Please design the piece that closes the left end of a bench instrument's base. The base is a steel tray folded down at front and rear and open at its ends. Take the datum at the tray's left end, in the middle of its depth, at bench level.

The tray's underside is 28.5 mm up. The inner faces of its front and rear skirts lie at ±248.5 mm, and the bends between have a 1.6 mm inside radius. Three M4 × 10 screws come down through the 1.5 mm tray, 12 mm from its end, at −130, 0 and +110 mm. Other screw heads hang under the tray from 20 mm inboard.

Rubber feet carry the instrument, so this piece bears no load and must not touch the bench. Its outer face is in plain view and gets splashed with water and methanol. We need 120 a year.

This is a visible filler that carries nothing but has to survive splashes. I mill it from dark acetal plate. The colour goes right through, so a scratch doesn't show and no coating is needed.

The bar is 18 mm wide, which keeps it 2 mm clear of the screw heads inboard. It is 495 mm long, 1 mm short of the skirt at each end. At 27.5 mm high it fills the space under the tray and stops 1 mm above the bench, so the feet keep the weight. The upper end corners have a 2 mm radius to clear the tray's 1.6 mm bends.

The end gaps leave the bar room to grow when it gets warm. Acetal grows by about 0.11 mm per metre and kelvin and steel by 0.012 mm, so the bar gains 0.049 mm on the tray with each kelvin. With only 0.3 mm at each end, a rise of 12 K would jam it between the skirts; 1 mm leaves room for a rise of 40 K.

The outer two screws shift with the bar, by up to 0.5 mm at 40 K, and round 4.5 mm holes in the tray would stop them after about 20 K. I therefore ask the tray's designer for slots there, 4.5 mm wide and 5.5 mm long, lying along the bar. The middle screw keeps a round hole and holds the bar central.

Three M4 threads, 10 mm deep, take the screws from above. They sit 3 mm off the bar's centre line, which puts its outer face flush with the tray's end. Two notches, 11 mm high with 3.5 mm corner radii, interrupt the lower edge.

The part in CadQuery (millimetres):

```python
"""Left rail. Its origin is the middle of its underside, 9 mm inboard of the tray's left end and 1 mm above the bench; x points inboard."""

import cadquery as cq

T = 1.52
GAP = 1  # from each end to the tray's skirt; acetal outgrows the steel when warm
PITCH = {3: 0.5, 4: 0.7, 5: 0.8, 6: 1, 8: 1.25}
TAP_DRILL = {3: 2.5, 4: 3.3, 5: 4.2, 6: 5, 8: 6.8}
HALF = 250
PLINTH_Z, SKIRT_Z = 30, 1
UNDER = PLINTH_Z - T
INNER = HALF - T
SIDE_RAIL_W, SIDE_RAIL_FIX = 18, 12
SIDE_RAIL_SCREWS = (-130, 0, 110)
NOTCHES, NOTCH_H = ((-240, -165), (136, 215)), 11


def tapped(body, points, d, depth):
    """Blind threads, drilled three pitches deeper."""
    return (
        body.faces(">Z")
        .workplane(origin=(0, 0, 0))
        .pushPoints(points)
        .cboreHole(TAP_DRILL[d], d, depth, depth + 3 * PITCH[d])
    )


screws_x = SIDE_RAIL_FIX - SIDE_RAIL_W / 2

end, top = INNER - GAP, UNDER - SKIRT_Z
rail = (
    cq.Workplane("XY")
    .box(SIDE_RAIL_W, 2 * end, top, centered=(True, True, False))
    .edges("|X and >Z")
    .fillet(2)
)
for a, b in NOTCHES:
    notch = (
        cq.Workplane("XY")
        .box(SIDE_RAIL_W, b - a, NOTCH_H, centered=(True, False, False))
        .edges("|X and >Z")
        .fillet(3.5)
        .translate((0, a, 0))
    )
    rail = rail.cut(notch)
rail = tapped(rail, [(screws_x, y) for y in SIDE_RAIL_SCREWS], 4, 10)

result = rail
```
